Inside a strain wave gear, six M5 screws on a 19 mm circle, with 8.5 mm heads, clamp the thin steel cup's central boss to the output, and something must spread their pressure over that boss. The boss is 27.2 mm across and 3.6 mm thick, and beyond its edge the cup's floor, which lies 2.95 mm back from the face under the screw heads, has to flex freely; a 9.99 mm tube passes through the centre, turning with the boss, and two 3 mm pins on a 21.3 mm circle end 0.8 mm below the boss's face and must not work their way out. A spinning shaft ends 10.2 mm from that face, the joint passes 70 N m at peak in grease, and 4,500 are needed a year.

Standard 10 mm washers would overlap, as the screws stand 9.5 mm apart. One common ring takes all six.

Its outside matches the boss at 27.2 mm. A larger one would only overhang the boss, 2.95 mm clear of the floor, and gain no support; a smaller one would support the heads less. The 10.4 mm bore clears the tube by 0.2 mm all round. There are six 5.5 mm holes and none for the pins, so the plate covers the pins' ends and keeps them in.

At about 10 kN a screw, the pressure under a head is 10,000 / 33 mm² = 300 MPa, which calls for C45 rather than mild steel. At 1.9 mm thick, with 5 mm heads on top, it leaves 3.3 mm to the spinning shaft.

The shape is flat with loose holes, so it is laser cut from sheet.

CAD program (OpenSCAD, mm):

```openscad
// Large cup washer.

$fn = 96;

CLEARANCE = 5.5;
CUP_WASHER_T = 1.9;
CUP_WASHER_BORE = 10.4;
boss = [27.2, 3.6, 19, 5];  // outside, thickness, bolt circle, screw
eps = 0.01;

module hole(d) {
    translate([0, 0, -eps])
        cylinder(d = d, h = CUP_WASHER_T + 2 * eps);
}

module washer() {
    difference() {
        cylinder(d = boss[0], h = CUP_WASHER_T);
        hole(CUP_WASHER_BORE);
        for (a = [0 : 60 : 300])
            rotate([0, 0, a])
                translate([boss[2] / 2, 0, 0])
                    hole(CLEARANCE);
    }
}

washer();
```
